To refill a mortar gun, the user grasps this piece in a gloved hand and draws an 8 mm rod back, against suction of up to 200 N. It seats on the rod's shoulder and takes the rod's 10 mm long M6 end in a brass heat-set insert, 10 mm long, for an 8 mm hole. With the rod fully forward, the rear face of a 30 mm wide lever crosses the axis 3.3 mm ahead of that seat and leans back by 14° below it. From 18 mm below the axis it bends back by another 35°, and its tail ends 15 mm behind the seat, 32.5 mm below the axis. The lever must stay clear. The gun is used wet and dirty, and 50,000 are made a year.

A pull of 200 N wants a broad edge for the fingers, so the knob is a 40 mm disc on a 15 mm neck, moulded in PA6.

- The front face slopes back from the neck and reaches the rim 7.5 mm behind the seat. At that radius the leaning lever is only 1.8 mm behind the seat, and its tail passes 4.7 mm from the rim, so it stays clear. It leaves some room for fingertips at the sides and the top, but none below, where the tail is.
- The rim is 3.5 mm thick with rounded edges.
- The back is hollow, with a 15 mm hub and six ribs out to the rim. That avoids a thick lump, which would sink as it cools.
- The hole for the insert is 8 mm wide, tapers slightly and is 11.5 mm deep, so molten plastic has somewhere to go. The pull loads the insert's surface with 200 / (π x 8 x 10) = 0.8 MPa.
- The hole is blind, which keeps dirt off the thread.

The model, in FreeCAD:

```python
"""Knob."""

from math import radians, sin, tan

import FreeCAD as App
import Part
from FreeCAD import Vector

KNOB_D = 40
KNOB_NECK = 15
KNOB_RIM = 3.5
KNOB_L = 11
KNOB_WALL = 2.5
INSERT_D, INSERT_L, KNOB_HUB_D, KNOB_HUB_L = 8, 10, 15, 14  # the hole of an M6 heat-set insert
RIBS = 6
RIB_T = 1.6


def slope(angle):
    return tan(radians(angle))


def rounded(corners):
    """A closed profile on XZ through corners (x, y, radius)."""
    points = [Vector(x, 0, y) for x, y, _ in corners]
    edges = []
    for i, (_, _, radius) in enumerate(corners):
        corner = points[i]
        back = (points[i - 1] - corner).normalize()
        ahead = (points[(i + 1) % len(points)] - corner).normalize()
        half = back.getAngle(ahead) / 2
        start = corner + back * (radius / tan(half))
        if i:
            edges.append(Part.makeLine(end, start))
        else:
            first = start
        end = corner + ahead * (radius / tan(half))
        if radius:
            middle = corner + (back + ahead).normalize() * (radius / sin(half) - radius)
            edges.append(Part.Arc(start, middle, end).toShape())
    edges.append(Part.makeLine(end, first))
    return Part.Face(Part.Wire(edges))


def turned(*profile):
    """A solid of revolution about Z through (radius, z), or (radius, z, corner radius)."""
    return rounded([(*corner, 0)[:3] for corner in profile]).revolve(Vector(0, 0, 0), Vector(0, 0, 1), 360)


def ribs(inner, outer, z0, z1):
    """Radial ribs that thin from z0 to z1."""
    t0, t1 = RIB_T, RIB_T - 2 * abs(z1 - z0) * slope(0.7)
    corners = [(-t0 / 2, z0), (t0 / 2, z0), (t1 / 2, z1), (-t1 / 2, z1), (-t0 / 2, z0)]
    outline = Part.makePolygon([Vector(inner, y, z) for y, z in corners])
    rib = Part.Face(outline).extrude(Vector(outer - inner, 0, 0))
    return [rib.rotated(Vector(0, 0, 0), Vector(0, 0, 1), 360 * k / RIBS) for k in range(RIBS)]


ro, neck, hub, rim = KNOB_D / 2, KNOB_NECK / 2, KNOB_HUB_D / 2, KNOB_L - KNOB_RIM
knob = turned((0, 0), (neck, 0, 0.5), (neck + 1.5, 3.5, 5), (ro, rim, 1.5), (ro - 0.2, KNOB_L, 2), (hub, KNOB_HUB_L, 0.5), (0, KNOB_HUB_L))
dish = turned((hub, 5.3, 0.7), (ro - KNOB_WALL - 1, rim + 1.3, 1), (ro - KNOB_WALL - 0.8, KNOB_HUB_L + 1), (hub - 0.2, KNOB_HUB_L + 1))
for rib in ribs(0, ro, 0, KNOB_HUB_L + 2):
    dish = dish.cut(rib)
bore = turned((0, 0), (INSERT_D / 2, 0), (INSERT_D / 2 - 0.12, INSERT_L + 1.5, 0.5), (0, INSERT_L + 1.5))

result = knob.cut(dish).cut(bore).removeSplitter()
Part.show(result)
```
